A sealant valve has a 6 mm rod that an air cylinder pushes 8 mm to open it. This piece goes between the valve block and the cylinder. It keeps the rod's seal in its seat and must show a leak before sealant gets into the cylinder.

The datum is the rod's axis on the valve block's outer face. Both neighbours are 36 mm square. The seal is 12 mm across and lies flush in that face, under up to 30 bar. Two M4 screws pass from the cylinder into the block on one diagonal, 12.75 mm from the axis in both directions. The block's own screw heads are sunk below the face. Each valve rises toward its cylinder at 30° to the horizontal. The two slope opposite ways, and their front, -Y in the model, is upright.

The cylinder's rod is 8 mm thick. With the valve shut, it ends level with the cylinder's mounting face, and it follows the full stroke. The sealant rod's length can be adapted. Two valves a machine make 240 a year.

The stroke sets the height. A 3 mm floor holds the seal, the cylinder's rod dips in by 8 mm, and 1 mm is left under it: 12 mm in all.

Square 6061-T6 bar already has the outline, so the piece is sawn off, faced and drilled. It never holds sealant under pressure.

The floor's 6.2 mm hole clears the rod by 0.1 mm all round and supports nearly all of the seal. At 30 bar the seal pushes with 85 mm² × 3 N/mm² = 255 N. Around the 14 mm recess that is 255 / (π × 14 × 3) = 1.9 MPa of shear.

The recess leaves 3 mm round the cylinder's rod and collects any leak. A 3.4 mm hole leads from it to the low side, where the leak can be seen. At the upright front, 2.8 mm above the floor, it would show the leak too late. On the sloping valve, sealant would stand 6.6 mm deep in the recess's low corner before it ran out, but from 3.1 mm on it wets the side of the cylinder's rod at full stroke, which carries it into the cylinder. On the low side, with its centre 4.5 mm from the valve block's face, the hole cuts 0.2 mm into the floor, so that tolerances leave no sill and a leak runs out at once. The low side is +X in the model, which is the right valve seen from the front. The other valve takes the same piece turned half round. The screws would let either piece in the wrong way round, so the fitter checks that the hole faces down. Two 4.5 mm holes let the cylinder's screws clamp the whole stack.

The model, in FreeCAD:

```python
"""Valve gland. The origin is on the rod's axis, 40 mm below the valve block's outer face; z points to the cylinder."""

import FreeCAD as App
import Part
from FreeCAD import Vector

UP = Vector(0, 0, 1)
DOWN = Vector(0, 0, -1)
LEFT = Vector(-1, 0, 0)
BOTH = (-1, 1)


class Screws:
    """One fastening: like screws, the way that their shanks point, and where their heads bear."""

    def __init__(self, kind, d, length, way, seats):
        self.kind = kind
        self.d = d
        self.length = length
        self.way = way
        self.seats = seats


def pair(middle, apart):
    return middle - apart / 2, middle + apart / 2


CAP = "Cap screw"
CLEARANCE = {3: 3.4, 4: 4.5, 5: 5.5, 6: 6.6, 8: 9, 10: 11}
VALVE = 36
VALVE_L = 40
GLAND_L = 12
CYLINDER_L = 45
VALVE_HOLES = 25.5
VALVE_ROD = 6
CYLINDER_SCREWS = Screws(CAP, 4, 65, DOWN, [Vector(s * VALVE_HOLES / 2, -s * VALVE_HOLES / 2, VALVE_L + GLAND_L + CYLINDER_L) for s in BOTH])


def block(x0, x1, y0, y1, z0, z1):
    return Part.makeBox(x1 - x0, y1 - y0, z1 - z0, Vector(x0, y0, z0))


def boss(points, way, d, length):
    """A cylinder from each point, that way."""
    return [Part.makeCylinder(d / 2, length, p, way) for p in points]


def bore(shape, points, way, d, depth):
    return shape.cut(boss(points, way, d, depth))


def clear(shape, *fastenings):
    """Clearance holes for these screws."""
    for f in fastenings:
        shape = bore(shape, f.seats, f.way, CLEARANCE[f.d], f.length)
    return shape


gland = block(*pair(0, VALVE), *pair(0, VALVE), VALVE_L, VALVE_L + GLAND_L)
gland = bore(gland, [Vector(0, 0, VALVE_L - 1)], UP, VALVE_ROD + 0.2, GLAND_L + 2)
gland = bore(gland, [Vector(0, 0, VALVE_L + 3)], UP, 14, GLAND_L)
gland = bore(gland, [Vector(VALVE / 2, 0, VALVE_L + 4.5)], LEFT, 3.4, VALVE / 2 - 5)  # lets a leak out on the low side, from just under the recess's floor
gland = clear(gland, CYLINDER_SCREWS)

result = gland.removeSplitter()
Part.show(result)
```
